- Outer shell of the left door wing on a toy robot. A child turns the wing by hand about a bolt held in the inner shell.
- Datum: on the seam between the shells, 1.2 mm above the pivot's axis; forward/up in mm. The seam leans outward by 4.3°.
- The inner shell's rim has corners at 66/-29, 52/-58, 22/-74, -41/-74, -136/85, -80/191 and -50/192.
- Its screw seats stand 3 mm outside the seam. Four have 3.2 mm holes, at -64/159, -106/86, -28/-50 and 41/-36. Two have 4.6 mm holes, at -14/26.5 and 14/-26.5.
- A 37 mm hole at the pivot gives access to the bolt's head and has to be covered.
- Up to 70 mm is free outside the seam.
- Load: 50 N inward at -60/178.
- 20,000 a year.

A push at the tip acts 188 mm from the pivot, which makes 9.4 N m. The two larger seats lie either side of the pivot, 60 mm apart and nearly in line with the tip, so they could see about 157 N from it. The push itself adds 25 N at the seat nearer the tip and takes 25 N off the other: about 182 N presses on the first, and 132 N pulls at the second's screw. Both get 7.5 mm posts for 4.2 mm screws. The other four mainly hold the rim shut and get small ones.

Webs join all six posts under the outer face, so the load from the tip runs along ribs to the pivot instead of through a bare 2.2 mm skin.

I make it in PP, which flexes and springs back when a doorway catches the wing. The shell is 16 to 24 mm deep along its lower and rear edges and 32 mm deep at the tip, which gives a car door's bulge and stays well inside the room allowed. Its closed face covers the bolt.

The mould opens outward. A handle sunk 1.1 mm into the face needs no slide.

The part in CadQuery (millimetres):

```python
"""Left wing, drawn where it stands on the robot: X points outward, -Y forward and Z up.

The brief's datum lies at x = 262.55, y = -246, z = 826.
"""

import math
import cadquery as cq

LEFT = (1, 0, 0)
WALL = 2.2  # armour shells
DRAFT = 1  # degrees on walls
CORE_DRAFT = 0.6  # degrees on bosses, wells and ribs
RIB = 1.5  # a rib's thickness at its tip
BIG = (4.2, 16, 8, 3.5, 3.3, 4.6, 2.5)
SMALL = (2.9, 9.5, 5.5, 2.4, 2.3, 3.2, 2)
WING_X = 257
WING_LEAN = 0.075
WING_RIM = [(-312, 797), (-298, 768), (-268, 752), (-205, 752), (-110, 911), (-166, 1017), (-196, 1018)]
WING_FACE = [(-292, 790, 24), (-280, 764, 22), (-206, 755, 16), (-114, 911, 16), (-173, 1016, 32), (-186, 1004, 32)]
WING_HANDLE = [(-171, 985), (-165, 981), (-182, 944), (-188, 948)]
WING_JOINTS = [(-182, 985), (-140, 912), (-218, 776), (-287, 790)]
WING_SPINE = [WING_JOINTS[0], (-232, 852.5), (-260, 799.5)]  # a web joins these, and two larger screws flank the pivot
WING_WEBS = [((-232, 852.5), WING_JOINTS[1]), ((-260, 799.5), WING_JOINTS[2]), ((-260, 799.5), WING_JOINTS[3])]


def dot(a, b):
    return a[0] * b[0] + a[1] * b[1] + a[2] * b[2]


def cross(a, b):
    return (a[1] * b[2] - a[2] * b[1], a[2] * b[0] - a[0] * b[2], a[0] * b[1] - a[1] * b[0])


def step(a, b, k=1.0):
    return (a[0] + k * b[0], a[1] + k * b[1], a[2] + k * b[2])


def unit(a):
    return step((0, 0, 0), a, 1 / math.sqrt(dot(a, a)))


def bounds(points):
    """The planes (normal, distance) that bound the points."""
    found = {}
    triples = ((a, b, c) for i, a in enumerate(points) for j, b in enumerate(points[i + 1:], i + 2) for c in points[j:])
    for a, b, c in triples:
        normal = cross(step(b, a, -1), step(c, a, -1))
        if dot(normal, normal) < 1e-6:
            continue
        normal = unit(normal)
        level, way = dot(normal, a), 0
        for p in points:
            off = dot(normal, p) - level
            if off * way > 1e-5:
                break
            if not way and abs(off) > 1e-5:
                way = -math.copysign(1, off)
        else:
            normal = step((0, 0, 0), normal, way)
            found[tuple(round(v, 4) + 0 for v in normal)] = (normal, level * way)
    return list(found.values())


def bounded(planes):
    """The convex solid behind all the planes."""
    faces = []
    for normal, level in planes:
        u = unit(cross(normal, (0.3, 0.5, 0.8)))
        rim = [step(step(step((0, 0, 0), normal, level), u, 4000 * i), cross(normal, u), 4000 * j) for i, j in ((1, 0), (0, 1), (-1, 0), (0, -1))]
        for other, limit in planes:
            off, kept = [dot(other, p) - limit for p in rim], []
            for p, q, a, b in zip(rim, rim[1:] + rim[:1], off, off[1:] + off[:1]):
                if a <= 1e-8:
                    kept.append(p)
                if min(a, b) < -1e-8 and max(a, b) > 1e-8:
                    kept.append(step(p, step(q, p, -1), a / (a - b)))
            rim = kept
        rim = [p for p, q in zip(rim, rim[1:] + rim[:1]) if math.dist(p, q) > 1e-5]
        if len(rim) > 2:
            faces.append(cq.Face.makeFromWires(cq.Wire.makePolygon([cq.Vector(*p) for p in rim], close=True)))
    return cq.Solid.makeSolid(cq.Shell.makeShell(faces)).fix()


def block(corners, origin, up, pull, wall=0.0):
    """A facetted block of armour through the corners, drawn down to the parting plane with draft.
    With a wall it is the room inside, which runs past the parting."""
    floor = dot(up, origin)
    feet = [step(c, pull, (floor - dot(up, c)) / dot(up, pull)) for c in corners]
    points = {tuple(round(v, 7) for v in p) for p in feet + [c for c in corners if dot(up, c) > floor]}
    planes, lean = [(step((0, 0, 0), up, -1), float(bool(wall)) - floor)], math.radians(DRAFT)
    for normal, level in bounds(sorted(points)):
        if dot(normal, up) < -0.9999:
            continue
        if dot(normal, pull) < math.sin(lean):
            foot = max(feet, key=lambda p: dot(normal, p))
            normal = step(step((0, 0, 0), pull, math.sin(lean)), unit(step(normal, pull, -dot(normal, pull))), math.cos(lean))
            level = dot(normal, foot)
        planes.append((normal, level - wall))
    return bounded(planes)


def rod(at, way, d, start, end, draft):
    """A round pin along way from start to end, d across at its start and growing with the draft."""
    length = end - start
    return cq.Solid.makeCone(d / 2, d / 2 + length * math.tan(math.radians(draft)), length, cq.Vector(*step(at, way, start)), cq.Vector(*way))


def rib(a, b, way, height, thick=RIB):
    """A drafted rib whose tip runs from a to b and whose root lies height further along way."""
    run = unit(step(b, a, -1))
    side, grow = unit(cross(run, way)), height * math.tan(math.radians(CORE_DRAFT))
    return bounded(bounds([
        step(step(step(p, way, h), side, j * (thick / 2 + g)), run, i * g)
        for h, g in ((0, 0), (height, grow))
        for p, i, j in ((a, -1, -1), (b, 1, -1), (b, 1, 1), (a, -1, 1))
    ]))


def pilot(at, way, screw, depth):
    """The tapered hole in which a screw cuts its thread."""
    return rod(at, way, screw[4] + 0.1, -1, depth, -CORE_DRAFT)


def boss(at, way, screw=BIG, length=60):
    """The boss that a screw driven along way goes into; its tip lies at the joint."""
    return rod(at, way, max(screw[4] + screw[0], 5), 0, length, CORE_DRAFT).cut(pilot(at, way, screw, length + 1))


def wing_point(y, z, out=0.0):
    return (WING_X + WING_LEAN * (z - WING_RIM[2][1]) + out, y, z)


def wing_body(wall=0.0):
    corners = [wing_point(y, z, 4) for y, z in WING_RIM] + [wing_point(*c) for c in WING_FACE]
    return block(corners, (WING_X, 0, WING_RIM[2][1]), unit((1, 0, -WING_LEAN)), LEFT, wall)


def wing_joints(points=WING_JOINTS):
    return [wing_point(y, z, 3) for y, z in points]


def wing():
    body = wing_body()
    handle = (
        cq.Workplane("YZ", origin=(280, 0, 0))
        .polyline(WING_HANDLE)
        .close()
        .extrude(40)
        .cut(cq.Workplane(obj=body.translate(cq.Vector(-1.1, 0, 0))))
    )
    shell = cq.Workplane(obj=body).cut(handle).cut(cq.Workplane(obj=wing_body(WALL)))

    ends = [[wing_point(y, z, 4) for y, z in pair] for pair in (*zip(WING_SPINE, WING_SPINE[1:]), *WING_WEBS)]
    webs = [rib(step(a, unit(step(b, a, -1)), 2.2), step(b, unit(step(a, b, -1)), 2.2), LEFT, 34) for a, b in ends]
    bosses = [boss(at, LEFT, SMALL) for at in wing_joints()] + [boss(at, LEFT) for at in wing_joints(WING_SPINE[1:])]
    room = wing_body(WALL / 2)
    return shell.union(cq.Workplane("XY").newObject([s.intersect(room) for s in bosses + webs]))


result = wing()
```
